Between a robot's shoulder and its upper arm is a ring-shaped seam, 1 mm wide, that must keep out dust and splashes (IP54). On the fixed side is a flat ring face, from the edge of a Ø147 cable pocket to about Ø157.7. The arm's flat face turns against it through 175° at up to 250°/s; over part of its circle, a cable slot in that face reaches out to radius 75. The cables pass through the ring, from the pocket into that slot. The drag must be small beside a drive of 205 N m, and machining tolerances shift the gap by a few tenths. Make 300 a year.

This seal rubs on a milled aluminium face at up to 0.34 m/s (4.36 rad/s × 78.7 mm), so it must be soft and hold its own lubricant. A rubber ring would grip a dry face. I choose wool felt with an adhesive back, laser-cut and greased once it is stuck to the fixed side.

The sheet is 1.5 mm thick and is squeezed by a third in the 1 mm gap, so it still touches when the gap opens by a few tenths. The ring runs from Ø147.4 to Ø157.4. That keeps it just inside both edges of its face, clear of the cables and of the open air. Where the arm's slot reaches radius 75, 3.7 mm of the ring's 5 mm width still bears. It needs no groove. To replace a worn ring, the arm is unbolted and drawn off, the old felt is cut and peeled away, and its face is wiped free of grease with solvent, or the new adhesive would not hold. The new ring is slit once, at a slant, to pass round the cables, and is stuck down with the slit closed.

The model, in CadQuery:

```python
"""J2 seam seal."""

import cadquery as cq

FELT = 1.5
COLLAR2_R = 80
LOOP2_D = 147

result = (
    cq.Workplane("XY")
    .circle(COLLAR2_R - 1.3)
    .circle(LOOP2_D / 2 + 0.2)
    .extrude(FELT)
)
```
